- Holds a small thumb lever down on the end of its pivot. Lever, pivot and nut swing together through 52 degrees, many times a day, and the nut must not work loose.
- Heights are from the lever's top face, on the pivot axis.
- Stud: M2 x 0.4, with full thread from 0.8 to 2.85 mm and its end at 3.15 mm. Below 0.8 mm it is undercut.
- Lever: round hub 7.8 mm across with a 2.6 mm square hole. The pivot's square ends 0.2 mm below the lever's top face.
- Load: a thumb may force the lever with 30 N, but a stop and the pivot's square take that. The nut carries only its own clamping force.
- Users' thumbs come close to it, and it is wiped with 70% ethanol.
- Nothing may stand higher than 7.2 mm.
- Quantity: 1,500 a year.

The seat has to bridge a square hole 3.7 mm across its corners. A common M2 nut, 4 mm across flats, would barely catch the edge, so this one is 6 mm in diameter and bears on at least 1.1 mm all round.

The stud's first 0.8 mm has no thread. A height of 3 mm leaves about 2 mm engaged, or five turns; a nut 2 mm high would have three.

It is turned from free-cutting brass and tapped through. The outside is round, with a 0.3 mm chamfer on top, so no hexagon corners meet the thumb. A slot 1 mm wide and 0.9 mm deep tightens it. The stud fills the slot's middle, so the driver needs a forked blade, which finds 2 mm of slot on each side. Below the slot 1.3 mm of the engaged thread stays unbroken.

Thread lock keeps it from loosening, and nickel plating protects it from wiping.

CAD program (CadQuery, mm):

```python
"""Pivot nut, thread lock."""

import cadquery as cq

LEAD_IN = 0.3
M2 = 2
CAP_D = 6
CAP_H = 3
CAP_SLOT = (1, 0.9)

slot_width, slot_depth = CAP_SLOT

nut = (
    cq.Workplane("XY")
    .circle(CAP_D / 2)
    .extrude(CAP_H)
    .faces(">Z")
    .edges()
    .chamfer(LEAD_IN)
    .faces(">Z")
    .workplane(origin=(0, 0, CAP_H))
    .hole(M2)
    .faces(">Z")
    .workplane(origin=(0, 0, CAP_H))
    .rect(CAP_D, slot_width)
    .cutBlind(-slot_depth)
)

result = nut
```
